This part stands on a cell's bed plate and carries a six-axis robot. Measured from the robot's vertical axis and the floor, six M16 screws hold it in three pairs, 120° apart, at radii of 217 and 250 mm. A gearbox sits on top at 163 mm with a 120 mm spigot and twelve M12 screws on a 165 mm circle, driven from below; its oil drains by a 6 mm hole 86 mm ahead of the axis, and must leave at the front of the base's neck by an M10 × 1 screw plug, clear of the cables. Four 14 mm cables rise through the middle and need a loop of slack inside. A cover closes the rear at 283 mm behind the axis, on four M6 at 158 mm to each side, 48 and 158 mm high. A 380 mm plate closes the bottom, on six M6 at radius 180 mm. A hanging 40 mm stop pin passes at radius 175 mm, its end 153 mm above the floor; it must be stopped at the rear, with up to 60 kN. The arm tips the base with 10 kN m and twists it with 2.9 kN m. We need 400 a year, for a dusty hall.

The base has to be a stiff stand and a cable room at once, so I cast it in ductile iron in sand. A 430 mm drum with walls of 9 to 10 mm spreads into three feet. Only their pads, 73 × 68 mm, touch the bed, which keeps the milled area small. If one foot resists all the tipping, its lever is 350 mm and each of its two screws pulls about 14 kN.

The gearbox stands on a 25 mm deck, 22 mm under the screw heads, braced by eighteen radial ribs. A 114 mm opening leaves room for the cables, and a box with 8 mm walls at the rear gives access to their loop.

The stop lug is 46 mm long radially and about 39 mm wide where it leaves its plinth. With 60 kN acting 22 mm higher, it sees about 115 MPa. Its flanks lean to meet the pin when that has swung aside. Feet, gearbox seat and rear face are milled.

The six M10 holes for extra stops have only 23 mm of iron below their mouths: 28 mm of thread would break through into the cable room, and let the hall's dust in. So they are blind: drilled 18 mm deep, with 15 mm of thread, they leave about 3 mm under the drill's point.

CAD program (FreeCAD, mm):

```python
"""Base."""

import FreeCAD as App
import Part
from FreeCAD import Vector
from math import cos, radians, sin, tan

PITCH = {3: 0.5, 4: 0.7, 5: 0.8, 6: 1, 8: 1.25, 10: 1.5, 12: 1.75, 16: 2}
CLEARANCE = {3: 3.4, 4: 4.5, 5: 5.5, 6: 6.6, 8: 9, 10: 11, 12: 13.5, 16: 18.5}
HEAD = {3: 5.5, 4: 7, 5: 8.5, 6: 10, 8: 13, 10: 16, 12: 18, 16: 24}
STOCK = 3  # on the machined faces of castings
DRILL_POINT = 140
CENTRE = [(0, 0)]


def polar(r, angle, about=(0, 0)):
    return about[0] + r * cos(radians(angle)), about[1] + r * sin(radians(angle))


def circle_of(d, count, first=0.0, about=(0, 0)):
    return [polar(d / 2, first + 360 * k / count, about) for k in range(count)]


def corners_of(u, v, about=(0, 0)):
    return [(about[0] + i * u, about[1] + j * v) for i, j in ((1, 1), (-1, 1), (-1, -1), (1, -1))]


def sign(side):
    return 1 if side[0] == "+" else -1


REDUCER_1_PILOT = 120
PLUG_D = 10
PLUG_PITCH = 1
GROMMET_BORE, GROMMET_WIDTH = 44, 8  # its hole and the wall between its lips
PAD_FLOOR = 9
BASE_TOP, BASE_RIM, BASE_DECK, BASE_REAR, BASE_WALL = 163, 12, 141, -283, 8
BASE_DRUM = [(0, BASE_RIM - STOCK), (215, BASE_RIM - STOCK), (212, 100, 8), (192, 128, 8), (124, 131, 10), (104, 150, 5), (116, 157), (116, BASE_TOP + STOCK), (0, BASE_TOP + STOCK)]
BASE_ROOM = [(0, -1), (166, -1), (166, 24), (205, 28, 6), (203, 97, 6), (187, 119, 6), (112, 121, 8), (97, BASE_DECK - STOCK, 4), (57, BASE_DECK - STOCK), (57, 170), (0, 170)]
FEET, FOOT_TOP = (0, 120, 240), 38
FOOT_PLAN = [(170, -78), (275, -44, 8), (275, 44, 8), (170, 78)]
FOOT_PAD = (198, -34, 271, 34)
FOOT_NOTCH, FOOT_NOTCH_AT = 24, (228, 4)  # for a lever, in the end and both sides of each foot
FOOT_GUSSET = [(FOOT_TOP - 2, [(165, -72), (246, -50, 4), (246, 50, 4), (165, 72)]), (127, [(165, -54), (186, -50, 4), (186, 50, 4), (165, 54)])]
BOLT_NICHE = [(182, -26, 14), (290, -44), (290, 44), (182, 26, 14)]
BASE_RIBS, BASE_RIB_WIDTH = 18, 20
BASE_RIB = [(100, 125), (190, 125), (189, 143, 3), (128, 143, 8), (112, 156), (100, 156)]
STOP_HOLES = circle_of(300, 6, 30)  # for extra stops of axis 1
BASE_LUG, BASE_LUG_SPAN = [(-24, 124), (24, 124), (11, 176, 3), (-11, 176, 3)], (-196, -150)  # its flanks lean as the swung stop pin does
LUG_PLINTH, RIB_TOP = (-188, -30, -156, 30), 142
REAR_SECTION = [(-174, 10, 6), (174, 10, 6), (169, 178, 10), (150, 190, 10), (-150, 190, 10), (-169, 178, 10)]
REAR_FRONT, REAR_FLOOR, REAR_TOP = -140, 25, 190
REAR_SCOOP = [(0, 126), (198, 126), (208, 200), (0, 200)]  # the stop pin's way
REAR_WINDOW = (-146, 42, 146, 164)
BASE_PAD_AT, REAR_HOLES = (-245, 98), corners_of(25, 138, (-245, 0))  # M8 for the user's equipment
HARNESS_RIB, HARNESS_RIB_FACE, HARNESS_HEIGHT = [(-58, 18), (36, 18), (36, 110, 20), (-58, 110, 20)], -216, 76
# bolts: side, places, d, length, head (under the heads), face (where the thread starts)
FLOOR_BOLTS = ("+Z", [polar(r, a) for a in FEET for r in (217, 250)], 16, FOOT_TOP - 2, FOOT_TOP - 2, 0)  # the shanks are drawn down to the floor only
BASE_BOLTS = ("-Z", circle_of(165, 12, 15), 12, 40, BASE_DECK, BASE_TOP)
DRAIN_AT, DRAIN_D, DRAIN_RING, DRAIN_PLUG, DRAIN_FACE = (86, 0), 6, (8, 2), (0, 151), 126  # axis 1 drains through its reducer's carrier and the base's neck
BOTTOM_D, BOTTOM_T = 380, 2
BOTTOM_BOLTS = ("-Z", [polar(180, a + b) for a in FEET for b in (38, 82)], 6, 10, BASE_RIM - BOTTOM_T, BASE_RIM)
BASE_PAD_BOLT = ("+Z", [BASE_PAD_AT], 8, 20, REAR_TOP + PAD_FLOOR, REAR_TOP)
GASKET_T = 1
HOOD_FRONT = BASE_REAR - GASKET_T
HOOD_BOLTS = ("-X", [(y, z) for y in (-158, 158) for z in (48, 158)], 6, 20, HOOD_FRONT - 8, BASE_REAR)
EARTH_TAG_WIDTH = 1
EARTH_WASHER_WIDTH = 1.2
EARTH_EAR = 24
EARTH_BOLT = ("-X", [(-110, 49)], 5, 8, BASE_REAR - (EARTH_TAG_WIDTH + EARTH_WASHER_WIDTH), BASE_REAR)


def point(axis, at, uv=(0, 0)):
    u, v = uv
    return {"X": Vector(at, u, v), "Y": Vector(u, at, v), "Z": Vector(u, v, at)}[axis[-1]]


def outline(axis, at, corners):
    """A polygon across an axis; corners with a third number are rounded."""
    places = [point(axis, at, c[:2]) for c in corners]
    runs = []
    for before, here, after, corner in zip([places[-1], *places], places, [*places[1:], places[0]], corners):
        if len(corner) == 2:
            runs.append([here])
            continue
        back, on = (before - here).normalize(), (after - here).normalize()
        half, r = back.getAngle(on) / 2, corner[2]
        runs.append([here + back * (r / tan(half)), here + (back + on).normalize() * (r / sin(half) - r), here + on * (r / tan(half))])
    edges = []
    for run, following in zip(runs, [*runs[1:], runs[0]]):
        if len(run) == 3:
            edges.append(Part.Arc(*run).toShape())
        if (following[0] - run[-1]).Length > 1e-6:
            edges.append(Part.makeLine(run[-1], following[0]))
    return Part.Face(Part.Wire(edges))


def box_corners(box, r=0):
    u0, v0, u1, v1 = box
    return [(u, v, r) if r else (u, v) for u, v in ((u0, v0), (u1, v0), (u1, v1), (u0, v1))]


def inset(corners, by):
    """The same polygon, drawn in all round."""
    points = [Vector(c[0], c[1], 0) for c in corners]
    way = 1 if sum(a.cross(b).z for a, b in zip(points, [*points[1:], points[0]])) > 0 else -1
    moved = []
    for before, here, after, corner in zip([points[-1], *points], points, [*points[1:], points[0]], corners):
        m, n = (Vector(0, 0, way).cross(v).normalize() for v in (here - before, after - here))
        new = here + (m + n) * (by / (1 + m.dot(n)))
        moved.append((new.x, new.y, *(max(r - by, 3) for r in corner[2:])))
    return moved


def turned_by(corners, angle):
    c, s = cos(radians(angle)), sin(radians(angle))
    return [(u * c - v * s, u * s + v * c, *r) for u, v, *r in corners]


def extruded(axis, start, end, polygon):
    return outline(axis, start, polygon).extrude(point(axis, end - start))


def lofted(axis, rows):
    return Part.makeLoft([outline(axis, at, corners).OuterWire for at, corners in rows], True, True)


def revolved(axis, profile, at=(0, 0)):
    """A profile of (radius, place along the axis), turned about that axis at a point."""
    body = outline("Y", 0, profile).revolve(Vector(0, 0, 0), Vector(0, 0, 1), 360)
    place = App.Placement(point(axis, 0, at), App.Rotation(Vector(0, 0, 1), point(axis, 1)))
    return body.transformed(place.toMatrix())


def bosses(axis, d, start, end, at=CENTRE):
    return [Part.makeCylinder(d / 2, abs(end - start), point(axis, min(start, end), uv), point(axis, 1)) for uv in at]


def around(shape, angles):
    return [shape.rotated(Vector(0, 0, 0), Vector(0, 0, 1), a) for a in angles]


def seat(side, at, d, top, floor, lead=0):
    """Round recesses; lead: chamfer of a fit."""
    up = sign(side)
    r, over = d / 2, top + up * 0.5
    mouth = [(r + lead + 0.5, over), (r, top - up * lead)] if lead else [(r, over)]
    return [revolved(side, [(0, over), *mouth, (r, floor), (0, floor)], uv) for uv in at]


def flat(side, box, top, floor, cutter):
    """A milled face or slot."""
    return [extruded(side, floor, top + sign(side) * 0.5, box_corners(box, cutter / 2))]


def holes(side, at, d, top, depth, pitch=0):
    """Drilled holes, tapped if they have a pitch."""
    up = sign(side)
    r, core = d / 2, round((d - pitch) * 20) / 40
    over, end = top + up * STOCK, top - up * (depth + 2 * pitch)
    step = [(r, top - up * depth), (core, top - up * depth)] if pitch else []
    tip = end - up * core / tan(radians(DRILL_POINT / 2))
    return [revolved(side, [(0, over), (r, over), *step, (core, end), (0, tip)], uv) for uv in at]


def tapped(bolts, places=None):
    side, at, d, length, head, face = bolts
    return holes(side, places or at, d, face, length - abs(head - face) + 2 * PITCH[d], PITCH[d])


def cleared(bolts):
    side, at, d, length, head, face = bolts
    return holes(side, at, CLEARANCE[d], head, abs(head - face) + STOCK + 1)


def spotted(bolts, depth=STOCK, room=2):
    side, at, d, length, head, face = bolts
    return seat(side, at, HEAD[d] + room, head + sign(side) * depth, head)


def base_casting():
    rear = extruded("X", BASE_REAR - STOCK, REAR_FRONT, REAR_SECTION)
    rear = rear.cut(revolved("Z", REAR_SCOOP))

    room = extruded("X", BASE_REAR + 20, REAR_FRONT - BASE_WALL, [(y, max(z, REAR_FLOOR), r) for y, z, r in inset(REAR_SECTION, BASE_WALL)])
    room = room.cut(revolved("Z", [(r and r + BASE_WALL, z - BASE_WALL) for r, z in REAR_SCOOP]))
    room = room.fuse([
        extruded("X", BASE_REAR - 10, BASE_REAR + 24, box_corners(REAR_WINDOW, 12)),
        revolved("Z", BASE_ROOM),
    ])
    room = room.cut([
        *bosses("Z", 18, REAR_TOP - 22, REAR_TOP, [BASE_PAD_AT, *REAR_HOLES]),
        *[extruded("Z", 20, 135, turned_by(inset(BOLT_NICHE, -BASE_WALL - 2), a)) for a in FEET],
    ])

    rib = extruded("Y", -BASE_RIB_WIDTH / 2, BASE_RIB_WIDTH / 2, BASE_RIB)

    foot = lofted("Z", [(BASE_RIM - 2, FOOT_PLAN), (FOOT_TOP - 4, inset(FOOT_PLAN, 0.5)), (FOOT_TOP, inset(FOOT_PLAN, 2.5))])
    foot = foot.fuse([
        lofted("Z", FOOT_GUSSET),
        extruded("Z", -STOCK, BASE_RIM, box_corners(FOOT_PAD, 8)),
    ])
    notches = bosses("X", FOOT_NOTCH, FOOT_PAD[2] - 6, FOOT_PAD[2] + 10, [(0, FOOT_NOTCH_AT[1])])
    for way in (1, -1):
        notches += bosses("Y", FOOT_NOTCH, way * (FOOT_PAD[3] - 6), way * FOOT_PLAN[-1][1], [FOOT_NOTCH_AT])
    foot = foot.cut(notches)

    base = revolved("Z", BASE_DRUM).fuse([
        rear,
        *around(foot, FEET),
        *around(rib, [(180 + 360 * k) / BASE_RIBS for k in range(BASE_RIBS)]),
        extruded("Z", 124, RIB_TOP, box_corners(LUG_PLINTH, 3)),
        extruded("X", *BASE_LUG_SPAN, BASE_LUG),
        extruded("X", 98, DRAIN_FACE + 2, [(-10, 125), (10, 125), (10, BASE_TOP - 2, 6), (-10, BASE_TOP - 2, 6)]),
    ])
    base = base.cut([extruded("Z", FOOT_TOP, 150, turned_by(BOLT_NICHE, a)) for a in FEET])
    base = base.cut(room)
    base = base.fuse([
        extruded("X", HARNESS_RIB_FACE, HARNESS_RIB_FACE + GROMMET_WIDTH, HARNESS_RIB),
        *bosses("X", EARTH_EAR, BASE_REAR - STOCK, BASE_REAR + 16, EARTH_BOLT[1]),
    ])
    return base.cut(bosses("X", GROMMET_BORE, HARNESS_RIB_FACE, HARNESS_RIB_FACE + GROMMET_WIDTH, [(0, HARNESS_HEIGHT)]))


BASE_CUTS = [
    *holes("+Z", STOP_HOLES, 10, 143, 15, PITCH[10]),  # blind: the cable room's ceiling lies 23 below their mouths
    *seat("-Z", [polar(235, a) for a in FEET], 104, -STOCK, 0),
    *seat("-Z", CENTRE, BOTTOM_D + 4, BASE_RIM - STOCK, BASE_RIM),
    *spotted(BASE_BOLTS, STOCK + 3), *cleared(BASE_BOLTS), *tapped(BOTTOM_BOLTS),
    *seat("+Z", CENTRE, 240, BASE_TOP + STOCK, BASE_TOP),
    *seat("+Z", CENTRE, REDUCER_1_PILOT, BASE_TOP, BASE_TOP - 7, 1),
    *seat("+Z", [DRAIN_AT], DRAIN_RING[0] + 2 * DRAIN_RING[1], BASE_TOP, BASE_TOP - 0.8 * DRAIN_RING[1]),
    *holes("+Z", [DRAIN_AT], DRAIN_D, BASE_TOP, BASE_TOP - DRAIN_PLUG[1] + 1),
    *flat("+Z", (DRAIN_FACE, -18, DRAIN_FACE + 12, 18), BASE_TOP, DRAIN_PLUG[1] - 10, 12),
    *flat("+Z", (BASE_REAR - 66, -210, BASE_REAR, 210), REAR_TOP + 1, 8, 63),
    *spotted(FLOOR_BOLTS, room=6), *cleared(FLOOR_BOLTS), *tapped(BASE_PAD_BOLT, [BASE_PAD_AT, *REAR_HOLES]), *tapped(HOOD_BOLTS), *tapped(EARTH_BOLT),
    *holes("+X", [DRAIN_PLUG], PLUG_D, DRAIN_FACE, 11, PLUG_PITCH),
    *holes("+X", [DRAIN_PLUG], DRAIN_D + 1, DRAIN_FACE, DRAIN_FACE - DRAIN_AT[0] + 4),
]

result = base_casting().cut(BASE_CUTS).removeSplitter()
Part.show(result)
```
